- Closes the box of a 3.7 V lithium pouch cell in a desk robot, and insulates it from the circuit board above. Box and lid are part of the fire enclosure under IEC 62368-1.
- Datum: the box's middle, z 0 at its top edge. Dimensions in mm.
- Box: 65 × 54 outside. The cell's top is 1.5 below the edge and may swell that far.
- Lead duct: 5.8 wide at x 27, open from the box to y 36.2. The lead's cores are 1.6 thick, and must come up at the duct's far end and stay there.
- Fixing posts, level with the edge, for 2.2 screws: (0, −28.5), (12, 28.5), (−12, 28.5).
- Four board posts pass through at (±19, ±28.5), 4.8 across.
- Circuit board: underside at z 6.5.
- 1,000 a year.

The lid is flat and has only round holes, so it needs no mould: a steel-rule die cuts it from 1 mm flame-retardant polycarbonate sheet. That material insulates and meets the enclosure's flame class. The sheet leaves 5.5 mm under the board for solder tails.

At 66 × 68 mm it covers the box's 65 × 54 mm and reaches the fixing posts outside it. Three 2.5 mm holes take the 2.2 mm screws. Four 5.4 mm holes clear the board's posts by 0.3 mm all round, so the posts do not decide where the lid lies.

The rear edge, at y 34, does a second job. It covers the duct except for its last 2 to 4 mm, where the 1.6 mm cores rise. The lead thus stays at the end of the duct. The lid does not grip it, though: the opening is at least 2.2 mm wide, so the cores can slide, and a pull on them reaches the cell. Unplug the lead by its plug's housing, never by the cores. The corners have a radius of 8 mm.

CAD program (CadQuery, mm):

```python
"""Cell cover. The lid of the cell's box."""

import cadquery as cq

SMALL_BOSS_D = 4.6
SMALL_CLEAR_D = 2.5
COVER_W = 66
COVER_L = 68
COVER_T = 1
COVER_CORNER = 8
COVER_SCREWS = [(0, -28.5), (12, 28.5), (-12, 28.5)]
POWER_BOARD_HOLES = [(x, y) for x in (19, -19) for y in (28.5, -28.5)]


def cover_holes():
    """x, y and diameter: for its screws, and round the power board's posts."""
    return [(x, y, SMALL_CLEAR_D) for x, y in COVER_SCREWS] + [(x, y, SMALL_BOSS_D + 0.8) for x, y in POWER_BOARD_HOLES]


cover = (
    cq.Workplane("XY")
    .box(COVER_W, COVER_L, COVER_T, centered=(True, True, False))
    .edges("|Z")
    .fillet(COVER_CORNER)
)
for x, y, d in cover_holes():
    cover = cover.cut(cq.Workplane("XY").center(x, y).circle(d / 2).extrude(COVER_T))

result = cover
```
